Two dummy gas cylinders stand upright beside the exhibit's hull. Each is a length of PVC pipe and needs a domed end at top and bottom, so four ends a year.

The datum is the pipe's cut edge. The pipe is 160 mm outside with a 4 mm wall, so 152 mm inside; both vary by a tenth or two. Your part closes it, runs flush with its outside and doesn't come off when a child pulls at it. In line with the pipe, nothing stands within 150 mm of its ends.

There is no pressure and no load. The cylinders are painted white after the ends are on, and they are seen from a metre away, so the joint should be a fine line.

Four domes a year rule out a mould, and a dome turned from solid bar would waste nearly all of it. Sintered PA12 builds the hollow shape directly, needs no supports inside and takes paint.

The outside is half an ellipse, 80 mm in radius and 90 mm high, which reads as a gas cylinder's shoulder. It starts flush with the pipe. Below the edge a spigot goes 15 mm into the pipe. It is 151.6 mm across, 0.2 mm clear all round, which lets the pipe vary and leaves a film for glue. Sintering can miss that diameter by 0.3%, or 0.45 mm, which is more than the 0.4 mm of play, so each spigot is tried in its pipe before gluing and sanded where it binds. A step at the joint is sanded flush before painting. The shoulder over the spigot is 4.2 mm wide and covers the pipe's whole cut edge, so only a fine line shows.

The spigot and the dome's crown are 4 mm thick, and the wall grows to 8.2 mm at the shoulder. The inside is open toward the pipe, so loose powder falls out.

The model, in FreeCAD:

```python
"""Bottle end."""

import math
import FreeCAD as App
import Part
from FreeCAD import Vector

PIPE_D, PIPE_WALL, SPIGOT = 160, 4, 15
BOTTLE_CAP = 90
UP = Vector(0, 0, 1)
STARBOARD = Vector(-1, 0, 0)
NX = STARBOARD
length = BOTTLE_CAP

r, bore = PIPE_D / 2, PIPE_D / 2 - PIPE_WALL - 0.2


def arc(a, b):
    points = [Vector(a * math.cos(t), 0, b * math.sin(t)) for t in (k * math.pi / 16 for k in range(9))]
    curve = Part.BSplineCurve()
    curve.interpolate(Points=points, InitialTangent=UP, FinalTangent=NX)
    return curve.toShape()


lines = Part.makePolygon([
    Vector(r, 0, 0),
    Vector(bore, 0, 0),
    Vector(bore, 0, -SPIGOT),
    Vector(bore - 4, 0, -SPIGOT),
    Vector(bore - 4, 0, 0),
]).Edges
axis_line = Part.makeLine(Vector(0, 0, length - 4), Vector(0, 0, length))
profile = Part.Face(Part.Wire([*lines, arc(bore - 4, length - 4), axis_line, arc(r, length)]))

result = profile.revolve(Vector(0, 0, 0), Vector(0, 0, 1), 360)
Part.show(result)
```
